This frame holds a solder feeder together: a motor-driven roller, and a lever that presses the wire on it. 300 a year.

Datum: on the machine's base, under the wire and the roller's axis; x right, y to the rear, z up.
- Wire along y at x 0, z 36.5. Guides with 6 mm shanks enter from outside at y -28 and 28.
- Motor face at x 20, axis at z 31.6: spigot 22, M3 threads 4.5 deep on a 31 square.
- Lever, 8 thick, beside x 12. M3 pivot at y -13, z 56. Its nose must stop at z 49 when it opens.
- Release cam, 6 thick: M3 pivot at y 33.5, z 44. Its 6 mm bush starts at x 14. The cam rests against a face at y 28.
- Spring stud M4 upward from x 7.9, y 24, z 49.
- Base screws M4 from below at x 3, y ±10.
- Pinch force 26 N. The operator threads wire from the left.

Roller, guides and lever must all agree on one wire line, so a single block of 6061 carries them and nothing is left to adjust. It is milled as a tray open to the left, where the operator threads the wire.

The tray's floor is an 8 mm plate on the motor's side. It has a 22.1 mm bore for the spigot and screw heads sunk 3.5 mm, so M3 × 8 screws enter the motor by 3.5 mm. Front and rear walls, 8 mm thick, hold the guides in reamed 6 mm holes.

The walls end at z 49. The front one thus stops the lever's nose, and the rear one takes the stud. Behind it the plate runs on by 12 mm as an ear for the cam, with a 2 mm socket for the bush. The wall's outer face is the cam's stop.

A sill 10 mm thick takes the base screws. The pocket's lower corners have a radius of 5.5 mm, which a 10 mm cutter can follow.

The model, in build123d:

```python
"""Feeder body."""

import math
from typing import NamedTuple
from build123d import *

DECK = 33
WIRE_Z = 69.5
WIRE_D = 0.8
MOTOR_HOLES = 31
PILOT_D = 22
FEED_Y = 150
ROLLER_D = 9
FEEDER_XS, FEEDER_FLOOR, FEEDER_L, FEEDER_H, FEEDER_WALL, FEEDER_WALL_H, FEEDER_SILL, FEEDER_EAR = (-8, 20), 12, 56, 63, 8, 49, 10, 12
FEED_Z = WIRE_Z - (WIRE_D + ROLLER_D) / 2
PIVOT_Y, PIVOT_Z, PIVOT_D, PIVOT_PLAY = FEED_Y - 13, 89, 6, 0.1
LEVER_T = 8
LEVER_X = FEEDER_FLOOR - PIVOT_PLAY - LEVER_T
PINCH_X, PINCH_Y = LEVER_X + LEVER_T / 2, FEED_Y + (FEEDER_L - FEEDER_WALL) / 2
CAM_T = 6
CAM_BASE = 5.5
CAM_Z = 77
CAM_Y = FEED_Y + FEEDER_L / 2 + CAM_BASE
GUIDE_D = 6
PITCH = {3: 0.5, 4: 0.7, 5: 0.8, 6: 1}
CLEARANCE = {3: 3.4, 4: 4.5, 5: 5.5}
COUNTERBORE = {3: 6, 4: 7.5}
COUNTERSINK = {4: 9.2, 5: 11.4}
DRILL_POINT, LEAD_IN = 118, 0.5
UP, DOWN, FRONT, REAR, LEFT, RIGHT = (0, 0, 1), (0, 0, -1), (0, -1, 0), (0, 1, 0), (-1, 0, 0), (1, 0, 0)
HANGING = (Align.CENTER, Align.CENTER, Align.MAX)


class Holes(NamedTuple):
    """Like holes that start in one face."""

    kind: str  # drilled, flat, reamed, tapped, counterbored or countersunk
    size: float  # the diameter, or the size of the screw
    face: tuple  # the way the face looks
    spots: list
    depth: float  # of the full diameter or of the thread
    blind: bool = False
    recess: float = 0  # depth of a counterbore

    @property
    def drill(self):
        """Diameter and depth of the drilled hole."""
        if self.kind == "tapped":
            return self.size - PITCH[self.size], self.depth + 3 * PITCH[self.size] * self.blind
        if self.kind == "reamed":
            return self.size - 0.2, self.depth + 1 * self.blind
        return CLEARANCE[self.size] if self.kind.startswith("counter") else self.size, self.depth

    def seats(self, place=Location(), lift=0):
        """Where the heads of their screws bear, lift above the face."""
        return [place * facing(spot, self.face) * Pos(Z=lift - self.recess) for spot in self.spots]


def facing(spot, way):
    return Plane(spot, z_dir=way).location


def corners(width, height, centre=(0, 0)):
    return [(centre[0] + i * width / 2, centre[1] + j * height / 2) for i in (-1, 1) for j in (-1, 1)]


def cut_holes(*groups):
    for holes in groups:
        d, depth = holes.drill
        with Locations(*[facing(spot, holes.face) for spot in holes.spots]):
            Cylinder(d / 2, depth, align=HANGING, mode=Mode.SUBTRACT)
            if holes.blind and holes.kind != "flat":
                with Locations((0, 0, -depth)):
                    Cone(0, d / 2, d / 2 / math.tan(math.radians(DRILL_POINT / 2)), align=HANGING, mode=Mode.SUBTRACT)
            if holes.kind in ("tapped", "reamed"):
                Cylinder(holes.size / 2, holes.depth, align=HANGING, mode=Mode.SUBTRACT)
            if holes.kind == "counterbored":
                Cylinder(COUNTERBORE[holes.size] / 2, holes.recess, align=HANGING, mode=Mode.SUBTRACT)
            if holes.kind == "countersunk":
                Cone(0, COUNTERSINK[holes.size] / 2, COUNTERSINK[holes.size] / 2, align=HANGING, mode=Mode.SUBTRACT)


def block(xs, ys, zs, mode=Mode.ADD):
    """A box between two values on each axis."""
    with Locations((sum(xs) / 2, sum(ys) / 2, sum(zs) / 2)):
        Box(abs(xs[1] - xs[0]), abs(ys[1] - ys[0]), abs(zs[1] - zs[0]), mode=mode)


def either(size):
    return -size / 2, size / 2


def rounded(points):
    """A polygon of (u, v) or (u, v, corner radius)."""
    with BuildSketch() as outline:
        Polygon(*[p[:2] for p in points], align=None)
        for u, v, radius in [p for p in points if len(p) > 2]:
            fillet(outline.vertices().sort_by_distance((u, v, 0))[0], radius)
    face = outline.face()
    return face if face.normal_at().Z > 0 else -face


FEEDER_FOOT_HOLES = Holes("tapped", 4, DOWN, [(3, y, 0) for y in either(20)], FEEDER_SILL)
PILOT_BORE = PILOT_D + 0.1


def lead_in(d, spot, way):
    with Locations(facing(spot, way)):
        Cone(d / 2, d / 2 + LEAD_IN, LEAD_IN, align=HANGING, mode=Mode.SUBTRACT)


FEEDER_POCKET_R = 5.5
FEEDER_YS, CAM_SINK = (-FEEDER_L / 2, FEEDER_L / 2 + FEEDER_EAR), LEVER_T - CAM_T
FEEDER_TOP_CUT = ((FEEDER_XS[0], FEEDER_FLOOR), FEEDER_YS, (FEEDER_WALL_H, FEEDER_H))
FEEDER_CAM_CUT = ((FEEDER_XS[0], FEEDER_FLOOR), (FEEDER_L / 2, FEEDER_YS[1]), (0, FEEDER_H))
FEEDER_CAM_SOCKET = Holes("flat", PIVOT_D, LEFT, [(FEEDER_FLOOR, CAM_Y - FEED_Y, CAM_Z - DECK)], CAM_SINK, True)
FEEDER_CAM_HOLE = Holes("tapped", 3, LEFT, FEEDER_CAM_SOCKET.spots, FEEDER_XS[1] - FEEDER_FLOOR)
FEEDER_MOTOR_HOLES = Holes("counterbored", 3, LEFT, [(FEEDER_FLOOR, y, z) for y, z in corners(MOTOR_HOLES, MOTOR_HOLES, (0, FEED_Z - DECK))], FEEDER_XS[1] - FEEDER_FLOOR, recess=3.5)
FEEDER_PIVOT_HOLE = Holes("tapped", 3, LEFT, [(FEEDER_FLOOR, PIVOT_Y - FEED_Y, PIVOT_Z - DECK)], FEEDER_XS[1] - FEEDER_FLOOR)
FEEDER_GUIDE_HOLES = [Holes("reamed", GUIDE_D, way, [(0, way[1] * FEEDER_L / 2, WIRE_Z - DECK)], FEEDER_WALL) for way in (FRONT, REAR)]
FEEDER_STUD_HOLE = Holes("tapped", 4, UP, [(PINCH_X, PINCH_Y - FEED_Y, FEEDER_WALL_H)], 9, True)

half = FEEDER_L / 2 - FEEDER_WALL
with BuildPart() as body:
    block(FEEDER_XS, FEEDER_YS, (0, FEEDER_H))
    block(*FEEDER_TOP_CUT, Mode.SUBTRACT)
    block(*FEEDER_CAM_CUT, Mode.SUBTRACT)
    pocket = rounded([(-half, FEEDER_SILL, FEEDER_POCKET_R), (half, FEEDER_SILL, FEEDER_POCKET_R), (half, FEEDER_H), (-half, FEEDER_H)])
    extrude(Plane.YZ.offset(FEEDER_FLOOR) * pocket, FEEDER_FLOOR - FEEDER_XS[0], dir=LEFT, mode=Mode.SUBTRACT)
    pilot = (FEEDER_XS[1], 0, FEED_Z - DECK)
    cut_holes(Holes("drilled", PILOT_BORE, RIGHT, [pilot], FEEDER_XS[1] - FEEDER_FLOOR))
    lead_in(PILOT_BORE, pilot, RIGHT)
    cut_holes(FEEDER_MOTOR_HOLES, FEEDER_PIVOT_HOLE, FEEDER_CAM_SOCKET, FEEDER_CAM_HOLE, *FEEDER_GUIDE_HOLES, FEEDER_STUD_HOLE, FEEDER_FOOT_HOLES)

result = body.part
```
